After a breaker has tripped, its toggle must go back to OFF by itself so that the latch can catch again; the link is then unloaded, and about 1 N mm per pole is enough at OFF, while ON should add only a few N mm for the finger. The part that does this lies round the toggle's axis in a gap of 2.5 mm between toggle and case, outside a 5 mm boss and inside a 14.6 mm pocket. It works between two 1.6 mm pegs, one fixed 6.2 mm from the axis and one on the toggle at 6.5 mm, which stand 185 degrees apart at OFF and 267 degrees at ON; 36,000 a year, indoors.

The movement is a turn about an axis with hardly any length to spare, which suits a flat torsion spring with two straight legs. It is wound from 0.4 mm spring wire.

With 4.25 turns at 0.45 mm pitch the coil is 4.25 x 0.45 + 0.4 = 2.3 mm long and fits the 2.5 mm gap. A mean diameter of 6.6 mm leaves 6.2 mm inside, 0.6 mm clear of the boss all round. That play is needed, because the coil tightens as the toggle goes to ON; the left-hand winding makes it tighten and not open.

Its rate is 206,000 x 0.4⁴ / (10.8 x 6.6 x 4.25) = 17 N mm a turn. It is wound 25 degrees short of its fitted angle, so it gives 1.2 N mm at OFF and, after another 82 degrees, 5.2 N mm at ON. The bending stress is then 32 x 5.2 / (π x 0.4³) = about 830 MPa, moderate for spring wire this thin.

The 6 mm legs reach about 1 mm or more past the pegs' centres, so they don't slip off.

The model, in CadQuery:

```python
"""Return spring. Brings the toggle back after a trip, so that the pawl catches again.
Drawn as fitted, with the toggle at OFF; the free spring is wound 25 degrees less."""

import cadquery as cq

RETURN_WIRE = 0.4
RETURN_R = 3.3
RETURN_PITCH = 0.45
RETURN_TURNS = 4.25
RETURN_LEG = 6


def level(way, length):
    return cq.Vector(way.x, way.y, 0).normalized() * length


def formed_wire(d, path):
    plane = cq.Plane(origin=path.positionAt(0), normal=path.tangentAt(0))
    return (
        cq.Workplane(plane)
        .circle(d / 2)
        .sweep(path, isFrenet=True, transition="transformed")
    )


d = RETURN_WIRE
radius = RETURN_R
pitch = RETURN_PITCH
turns = RETURN_TURNS
tail = RETURN_LEG

coil = cq.Wire.makeHelix(pitch, pitch * turns, radius, lefthand=True).Edges()[0]

# Each leg is a shallow arc, tangent to the coil, with its tip level with the coil's end
start, way = coil.positionAt(0), coil.tangentAt(0)
leg_in = cq.Edge.makeTangentArc(
    start - level(way, tail), cq.Vector(way.x, way.y, -way.z), start
)
end, way = coil.positionAt(1), coil.tangentAt(1)
leg_out = cq.Edge.makeTangentArc(end, way, end + level(way, tail))

path = cq.Wire.assembleEdges([leg_in, coil, leg_out])

result = formed_wire(d, path)
```
